One of two folding blades on a drone propeller that turns counterclockwise seen from above. Datum: rotor axis, and the floor of the gap in the hub.

- Pivot: a Ø3.5 rivet shoulder, upright, 9 mm from the axis.
- The gap in the hub is 3.2 mm high. The hub's central boss is Ø7.8, and the blade must swing freely past it.
- The neighbouring rotor's axis is 244 mm away, with an equal propeller.
- Beside the front rotors, the camera's head swings to within 115 mm of the rotor axis at the height of the blade tips.
- Below the datum, 15 mm are free from radius 20 to 85, and 9 mm beyond.
- Each blade lifts 1.6 N in hover and 6 N at peak. Low hover power matters most.
- Up to 14,000 rpm.
- Crews break propellers often, so the blades must be cheap and alike in weight.
- Sun, rain, grit; 6,000 a year.

Low hover power wants the largest disc that fits. I stop at radius 110.2, which leaves 24 mm to the neighbour and 5 mm to the camera's head; the head sets the limit.

Speed sets the root. A 4 g blade with its centre at 48 mm pulls 0.004 × 0.048 × 1,466² ≈ 413 N. The flat root is 3 mm thick and 9.4 wide; beside the 3.65 mm hole 17 mm² remain, so the mean stress is 24 MPa. Bending comes on top, so the root widens to 11.4, runs out in a spine, and the blade rises by 1.4°. The middle of every section still lies lower than the root's, so the blade's own pull bends the root upward, as the thrust does; the rise brings that pull from about 2.8 to 1.6 mm under the root's middle, and so takes some 40% off its bending.

The root's round end clears the boss by 0.4 mm. The chord grows to 27 mm at radius 36 and narrows to the tip, while the twist falls from 23° there to 13° at radius 99.

PA6-GF30 from one mould gives cheap blades of even weight. Both edges are round and 0.88 mm thick, so that the mould fills; a sharper trailing edge would save some power.

The model, in CadQuery:

```python
"""Blade CCW. x: outward along the blade, z: up; the floor of the hub's gap lies at z = 58."""

import math
import cadquery as cq

RIVET_R = 9
ROOT_Z = (58.1, 61.1)
ROOT_W, ROOT_FLARE, ROOT_END, SPINE_END = 9.4, (12.6, 11.4), 16.4, 29  # the blade's flat root: width; where it widens, and to what; its end, and that of the spine in which it runs out
BLADE_CONE = 1.4  # the blade rises outward, so that its own pull bends the root less: 55 MPa in the root at 14,000 rpm, 35 at full torque
RIVET_SHOULDER = 3.5
BLADE_ROWS = [(12, 3.2, 59.55, -3.2, 59.55, 2.1), (16, 5.6, 59.7, -4.3, 58.9, 2.4), (20, 8.3, 60, -6.2, 56.8, 3), (26, 10.6, 60.8, -9.8, 53.2, 2.8),
              (31, 11.5, 61, -12.8, 50.9, 2.4), (36, 11.2, 60.9, -13.5, 50.4, 2.1), (60, 8.8, 59.6, -11.8, 52.2, 1.6), (85, 6.3, 58.3, -10, 53.7, 1.3),
              (99, 4.9, 57.6, -9, 54.5, 1.15), (105, -0.3, 57.2, -8.8, 55.6, 1), (109, -3.6, 57, -8.2, 56.4, 0.95), (110.2, -4.9, 56.9, -7.5, 56.7, 0.9)]
AEROFOIL = [(0, 0), (0.1, 0.7), (0.3, 1), (0.62, 0.62), (1, 0)]  # share of the chord, and of the thickness over that of the edges
BLADE_EDGE = 0.88  # both edges are fully round, and as thin as the mould fills


def lean(depth, draft):
    return abs(depth) * math.tan(math.radians(draft))


def between(a, b, count):
    return [a + (b - a) * k / (count - 1) for k in range(count)]


def row_at(rows, s):
    """The row at station s, on curves that pass through the given rows and never overshoot them."""
    rates = [[(v - u) / (b[0] - a[0]) for u, v in zip(a, b)] for a, b in zip(rows, rows[1:])]
    slopes = [rates[0], *([2 * p * q / (p + q) if p * q > 0 else 0 for p, q in zip(a, b)] for a, b in zip(rates, rates[1:])), rates[-1]]
    k = min(max(sum(r[0] <= s for r in rows) - 1, 0), len(rows) - 2)
    h = rows[k + 1][0] - rows[k][0]
    t = (s - rows[k][0]) / h
    return [(1 + 2 * t) * (1 - t) ** 2 * a + t * (1 - t) ** 2 * h * p + t * t * (3 - 2 * t) * b + t * t * (t - 1) * h * q
            for a, b, p, q in zip(rows[k], rows[k + 1], slopes[k], slopes[k + 1])][1:]


def blade_line(r, shift):
    """Points along the blade's cambered section at radius r, between its round edges, moved up by shift times the half thickness."""
    ly, lz, ty, tz, thick = row_at(BLADE_ROWS, r)
    blend = min((r - BLADE_ROWS[0][0]) / 15, 1)  # from the root's oval to the aerofoil
    edge, chord = thick * 0.7 * (1 - blend) + BLADE_EDGE * blend, cq.Vector(0, ty - ly, tz - lz)
    along = chord.normalized()
    up = cq.Vector(0, along.z, -along.y)
    nose = cq.Vector(r, ly, lz + lean(max(r - ROOT_END, 0), BLADE_CONE)) + along * (edge / 2)
    run = chord.Length - edge
    return [nose + along * (run * t) + up * (0.18 * run * blend * t * (1 - t) + shift * (edge + (thick - edge) * full) / 2) for t, full in AEROFOIL]


BLADE_RUNS = [between(BLADE_ROWS[0][0], 40, 8), between(40, BLADE_ROWS[-4][0], 5), between(BLADE_ROWS[-4][0], BLADE_ROWS[-1][0], 5)]


def blade_loft(wire):
    first, *rest = [cq.Solid.makeLoft([wire(r) for r in run]) for run in BLADE_RUNS]
    return first.fuse(*rest)


def blade_spine():
    """From the flat root's end to a section that lies inside the blade."""
    low, top = ROOT_Z
    (a, b), (c, d) = (blade_line(SPINE_END, shift)[2:4] for shift in (0.6, -0.6))
    start = [cq.Vector(ROOT_END, s * ROOT_FLARE[1] / 2, z) for s, z in ((1, top), (-1, top), (-1, low), (1, low))]
    end = [cq.Vector(SPINE_END, p.y, q.z) for p, q in ((a, a), (b, b), (b, d), (a, c))]
    return cq.Solid.makeLoft([cq.Wire.makePolygon(points, close=True) for points in (start, end)], ruled=True)


def wire(r):
    top, middle, low = (blade_line(r, shift) for shift in (1, 0, -1))
    faces = [cq.Edge.makeSpline(points, parameters=[t for t, _ in AEROFOIL]) for points in (top, low)]
    outs = [(k, (middle[k] - middle[j]).normalized() * (2 / 3 * (top[k] - low[k]).Length)) for k, j in ((0, 1), (-1, -2))]
    return cq.Wire.assembleEdges(faces + [cq.Edge.makeBezier([top[k], top[k] + out, low[k] + out, low[k]]) for k, out in outs])


root = (
    cq.Workplane("XY", origin=(0, 0, ROOT_Z[0]))
    .moveTo(RIVET_R, -ROOT_W / 2)
    .lineTo(ROOT_FLARE[0], -ROOT_W / 2)
    .lineTo(ROOT_END, -ROOT_FLARE[1] / 2)
    .lineTo(ROOT_END, ROOT_FLARE[1] / 2)
    .lineTo(ROOT_FLARE[0], ROOT_W / 2)
    .lineTo(RIVET_R, ROOT_W / 2)
    .threePointArc((RIVET_R - ROOT_W / 2, 0), (RIVET_R, -ROOT_W / 2))
    .close()
    .extrude(ROOT_Z[1] - ROOT_Z[0])
)
rivet_hole = cq.Workplane("XY", origin=(RIVET_R, 0, 50)).circle((RIVET_SHOULDER + 0.15) / 2).extrude(20)

result = (
    cq.Workplane(obj=blade_loft(wire))
    .union(root)
    .union(cq.Workplane(obj=blade_spine()))
    .cut(rivet_hole)
)
```
